We need the top plate of a quadcopter's body, 2,000 a year. It closes down on four arms and holds them in line. Take the plate's centre as datum, X to the nose.

Each arm is 8 mm thick and runs outward at 60° to X. Its upper tab, 16 x 8 mm and 1.6 mm high, is centred at (±64.6, ±41.5). M3 posts from below end at (±68, ±26.5) and (±54.5, ±40). M3 posts for a deck stand on top at (±44, ±29). A separate controller plate, 56 x 46 mm, lies at the centre in the same plane and must lift out upward while this plate stays put.

Each arm root pushes or pulls 60 N along the arm, in the plate's plane. Wires pass between the levels. Antennas above must not be screened. Outdoor use.

The load lies in the plate's plane and is small, so light, non-conducting phenolic laminate does, 1.6 mm thick to lie flush with the tabs. The slots matter most: 0.04 mm larger than the tabs, faces held to ±0.02, with corner reliefs cut into the ends so that the flanks guide the arm over its full 16 mm. The reliefs leave 4.4 mm of flat at each end. With 1.3 mm of tab below its chamfer, 60 N presses there with about 10 MPa.

A 60 x 50 mm window leaves 2 mm round the controller plate. Two windows of 7 x 38 mm pass wires, and leaf-shaped openings save weight. Straps and ties can go through slots at the tail. Everything is drilled and routed from one side in one set-up, which keeps the four slots true to each other.

CAD program (CadQuery, mm):

```python
"""Upper plate."""

from math import cos, radians, sin
import cadquery as cq

WHEELBASE = 450
MOTOR_BEARING = 51  # of a rotor axis from the centre, against X
ARM_ANGLE = 60  # of an arm, against X
MOTOR_X = WHEELBASE / 2 * cos(radians(MOTOR_BEARING))
MOTOR_Y = WHEELBASE / 2 * sin(radians(MOTOR_BEARING))
M3_CLEAR = 3.2
M2_CLEAR = 2.2
CORNER_R = 1.3  # least inside radius of outlines and windows
TAB_PLAY = 0.04  # of a tab in its slot, along and across
RELIEF_R = 0.9  # at the corners of a tab's slot
LAYER_T = 4
ARM_T = 2 * LAYER_T
ROOT_TAB_AT, ROOT_TAB_L = -154, 16
PLATE_T = 1.6
SIDE_Y, PAD_Y, PAD_X = 62, 64, 20
NOTCH_R = 3  # between an arm's lobe and the nose or tail
NOSE = [(88, 0, 6), (100, 16, 14), (94, 35, 12), (73, 35, NOTCH_R)]  # x, y, corner radius
SHOULDER = [(81, 49.5, 3), (66, 58.5, 5), (55, 48, 9), (42, SIDE_Y, 9), (PAD_X + 1, SIDE_Y, 2), (PAD_X - 1, PAD_Y, 2)]
TAIL_X, TAIL_R, TAIL_NOTCH = -42, 42.5, (-70, 29.5)
ROOT_POSTS = [(68, 26.5), (54.5, 40)]
HATCH_L, HATCH_W, HATCH_GAP = 60, 50, 2
STRAP_W = 3.4
TAIL_SLOTS_X, TAIL_SLOT_L = (-59.5, -66.5), 34
TIE_SLOT_X, TIE_SLOT_Y, TIE_SLOT_L = -73.5, 11.5, 12
LEAD_WINDOW_X, LEAD_WINDOW = 48.5, (7, 38)
NOSE_HOLE_X, NOSE_HOLE_D = 73, 6
NOSE_PATTERN_X, NOSE_PATTERN = 71.5, 23.5
LEAF_AT, LEAF_L, LEAF_W, LEAF_TIP_R = (30.5, 42), 27, 12.5, 2.5
STAR_Y, STAR_R, STAR_SLOT, STAR_HOLE_D = 46.5, 14.5, (8.5, 3), 2.5
DECK_POST = (44, 29)
QUADRANTS = [(1, 1), (-1, 1), (-1, -1), (1, -1)]


def four(*points):
    """Each point with its mirror images about both axes."""
    return [(sx * x, sy * y) for x, y in points for sx, sy in QUADRANTS]


def arm_places():
    """The four rotor axes in plan, X pointing out along the arm."""
    angles = (ARM_ANGLE, 180 - ARM_ANGLE, 180 + ARM_ANGLE, -ARM_ANGLE)
    return [cq.Location((x, y, 0), (0, 0, 1), a) for (x, y), a in zip(four((MOTOR_X, MOTOR_Y)), angles)]


def fillet_corner(body, x, y, radius):
    """The body with its upright edge nearest to (x, y) rounded."""
    return body.edges("|Z").edges(cq.selectors.NearestToPointSelector((x, y, PLATE_T / 2))).fillet(radius)


def rounded(corners):
    """A plate through corners (x, y, radius)."""
    shape = cq.Workplane("XY").polyline([c[:2] for c in corners]).close().extrude(PLATE_T)
    for x, y, radius in corners:
        if radius:
            shape = fillet_corner(shape, x, y, radius)
    return shape


def windows(points, length, width, radius):
    """Cutters for rectangular windows with rounded corners."""
    return cq.Workplane("XY").pushPoints(points).rect(length, width).extrude(PLATE_T).edges("|Z").fillet(radius)


def tab_slot(length):
    """The slot for a tab of the arm. Its corners are relieved into the ends, so that the flanks bear over their whole length."""
    x, y = (length + TAB_PLAY) / 2, (ARM_T + TAB_PLAY) / 2
    r = RELIEF_R
    return (
        cq.Workplane("XY")
        .moveTo(-x, y)
        .lineTo(x, y)
        .threePointArc((x + r, y - r), (x, y - 2 * r))
        .lineTo(x, -y + 2 * r)
        .threePointArc((x + r, -y + r), (x, -y))
        .lineTo(-x, -y)
        .threePointArc((-x - r, -y + r), (-x, -y + 2 * r))
        .lineTo(-x, y - 2 * r)
        .threePointArc((-x - r, y - r), (-x, y))
        .close()
        .extrude(PLATE_T)
    )


def centre_blank():
    """The plate's outline with its arm slots, the holes for the posts from below, the tail's slots and the nose's round hole."""
    side = NOSE + SHOULDER + [(-x, y, r) for x, y, r in reversed(SHOULDER)] + [(*TAIL_NOTCH, 0)]
    blank = rounded(side + [(x, -y, r) for x, y, r in reversed(side[1:])])
    blank = blank.union(cq.Workplane("XY", origin=(TAIL_X, 0, 0)).circle(TAIL_R).extrude(PLATE_T))
    for s in (1, -1):
        blank = fillet_corner(blank, TAIL_NOTCH[0], s * TAIL_NOTCH[1], NOTCH_R)
    slot = tab_slot(ROOT_TAB_L).val()
    for place in arm_places():
        blank = blank.cut(cq.Workplane(obj=slot.moved(place * cq.Location((ROOT_TAB_AT, 0, 0)))))
    return (
        blank.cut(windows([(x, 0) for x in TAIL_SLOTS_X], STRAP_W, TAIL_SLOT_L, CORNER_R))
        .cut(windows([(TIE_SLOT_X, TIE_SLOT_Y), (TIE_SLOT_X, -TIE_SLOT_Y)], STRAP_W, TIE_SLOT_L, CORNER_R))
        .pushPoints(four(*ROOT_POSTS))
        .circle(M3_CLEAR / 2)
        .cutBlind(PLATE_T)
        .pushPoints([(NOSE_HOLE_X, 0)])
        .circle(NOSE_HOLE_D / 2)
        .cutBlind(PLATE_T)
    )


leaf_tip = LEAF_L / 2 + LEAF_TIP_R
leaf = (
    cq.Workplane("XY")
    .moveTo(-leaf_tip, 0)
    .threePointArc((0, LEAF_W / 2), (leaf_tip, 0))
    .threePointArc((0, -LEAF_W / 2), (-leaf_tip, 0))
    .close()
    .extrude(PLATE_T)
    .edges("|Z")
    .fillet(LEAF_TIP_R)
)

plate = (
    centre_blank()
    .cut(windows([(0, 0)], HATCH_L, HATCH_W, HATCH_GAP + CORNER_R))
    .cut(windows([(-LEAD_WINDOW_X, 0), (LEAD_WINDOW_X, 0)], *LEAD_WINDOW, CORNER_R))
)
for x, y in four(LEAF_AT):
    plate = plate.cut(leaf.rotate((0, 0, 0), (0, 0, 1), -45 if x * y > 0 else 45).translate((x, y, 0)))
for s in (1, -1):
    star = cq.Workplane("XY", origin=(0, s * STAR_Y, 0))
    plate = plate.cut(star.circle(STAR_HOLE_D / 2).extrude(PLATE_T))
    plate = plate.cut(star.polarArray(STAR_R, 45, 360, 4).slot2D(*STAR_SLOT).extrude(PLATE_T))
nose_holes = [(NOSE_PATTERN_X + sx * NOSE_PATTERN / 2, sy * NOSE_PATTERN / 2) for sx, sy in QUADRANTS]
plate = (
    plate.pushPoints(four(DECK_POST))
    .circle(M3_CLEAR / 2)
    .cutBlind(PLATE_T)
    .pushPoints(nose_holes)
    .circle(M2_CLEAR / 2)
    .cutBlind(PLATE_T)
)

result = plate
```
